Please design the piece that carries a hydraulic pump on the flywheel end of a diesel. The datum is the engine's housing face, on the crank axis, positive toward the pump.

- Engine: bore 266.7, outside 308, eight M10 threads on a 285.75 circle, the nearest ones 22.5° off the level line.
- Flexible coupling, already on the flywheel: 124 across up to +1.8, then a hub 60 across that ends at +29.8.
- Pump: pilot 101.6 across and 9 long, two M12 bolts 146 apart on a level line, flange reaching 63 below its centre. Its splined shaft stands out 41.2 from the flange and must enter the hub by at least 25.

Pump and attachments weigh 37 kg, centred 150 ahead of the pump's flange; allow for jolts of 4 g. Torque is 120 N m. It works in engine heat, with oil about. Make 20 a year.

Length comes first. The pilot's nose must clear the hub, which asks for more than 29.8 + 9 = 38.8 mm, and the shaft must enter by 25, which allows 46. At 45 mm the nose clears by 6.2 and the shaft enters by 26.

I cast it in A356: a cone between two flanges is wasteful to mill from solid, and a sand pattern suits 20 a year. The hollow widens toward the engine, so it draws from the sand without a core. The cone's wall is 13 to 15 mm.

Both pilots and faces are turned, to keep pump and crank in line. A 4 mm lip enters the engine's bore. The cone's foot is 262 across, which leaves about 4 mm beside the M10 screw heads.

At 4 g the pump's moment is 37 × 39 × 0.15 = 216 N m, or 1.7 kN on each M12 bolt over the 63 mm lever. The web has 20 mm of thread for them.

CAD program (build123d, mm):

```python
"""Bell housing."""

import math
from build123d import *

CLEAR = {3: 3.4, 4: 4.5, 5: 5.5, 6: 6.6, 8: 9, 10: 11, 12: 13.5, 16: 17.5}  # clearance holes by metric thread size
BELL_D, BELL_L, BELL_T, BELL_PCD, BELL_SPIGOT, BELL_SCREWS = 308, 45, 14, 285.75, 266.7, 8  # SAE 6 flywheel housing
PUMP_PILOT = 101.6
PUMP_BOLTS = 146
BELL_LIP, BELL_WEB, BELL_CONE = 4, 20, (131, 96, 121)  # radii of the cone: outside at its foot, at its top, inside at its foot
HEAD = (Align.CENTER, Align.CENTER, Align.MAX)


def sin(degrees):
    return math.sin(math.radians(degrees))


def cos(degrees):
    return math.cos(math.radians(degrees))


def tan(degrees):
    return math.tan(math.radians(degrees))


def frame(origin, z, x=None):
    return Location(Plane(origin, x_dir=x, z_dir=z))


def circle_of(d, angles, z=0, down=False):
    """Places on a pitch circle; angles is a list, or the number of evenly spaced ones."""
    angles = [360 * k / angles for k in range(angles)] if isinstance(angles, int) else angles
    return [frame((d / 2 * cos(a), d / 2 * sin(a), z), (0, 0, -1 if down else 1), (1, 0, 0)) for a in angles]


def trace(corners, closed):
    """Edges through corners (x, y). A third number rounds that corner, or chamfers it if it is negative."""
    points = [Vector(c[0], c[1]) for c in corners]
    stops, edges = [], []
    for k, (corner, p) in enumerate(zip(corners, points)):
        if len(corner) == 2:
            stops.append((p, p, None))
            continue
        a, b, r = (points[k - 1] - p).normalized(), (points[(k + 1) % len(points)] - p).normalized(), corner[2]
        half = a.get_angle(b) / 2
        back = r / tan(half) if r > 0 else -r
        stops.append((p + a * back, p + b * back, p + (a + b).normalized() * (r / sin(half) - r) if r > 0 else None))
    for k, (start, end, middle) in enumerate(stops):
        if (end - start).length > 1e-6:
            edges.append(Edge.make_line(start, end) if middle is None else Edge.make_three_point_arc(start, middle, end))
        if (closed or k + 1 < len(stops)) and (stops[(k + 1) % len(stops)][0] - end).length > 1e-6:
            edges.append(Edge.make_line(end, stops[(k + 1) % len(stops)][0]))
    return Wire(edges)


def outline(*corners):
    face = Face(trace(corners, True))
    return face if face.normal_at().Z > 0 else -face


def section(*corners):
    """Half the section of a round piece, in (radius, z)."""
    return Plane.XZ * outline(*corners)


def holes(places, d, depth):
    with Locations(*places):
        Cylinder(d / 2, depth, align=HEAD, mode=Mode.SUBTRACT)


BELL_ANGLES = [360 * (k + 0.5) / BELL_SCREWS for k in range(BELL_SCREWS)]

spigot, pilot = BELL_SPIGOT / 2 - 0.05, PUMP_PILOT / 2 + 0.02
with BuildPart() as bell:
    revolve(section((BELL_CONE[2], -BELL_LIP), (spigot, -BELL_LIP, -0.5), (spigot, 0), (BELL_D / 2, 0, -1), (BELL_D / 2, BELL_T, -1),
                    (BELL_CONE[0], BELL_T), (BELL_CONE[1], BELL_L), (pilot, BELL_L, -1),
                    (pilot, BELL_L - BELL_WEB), (BELL_CONE[1], BELL_L - BELL_WEB, 6), (BELL_CONE[2] - 0.4, 6, 6)), Axis.Z)
    holes(circle_of(BELL_PCD, BELL_ANGLES, BELL_T), CLEAR[10], BELL_T)
    holes(circle_of(PUMP_BOLTS, 2, BELL_L), 12, BELL_WEB)

result = bell.part
```
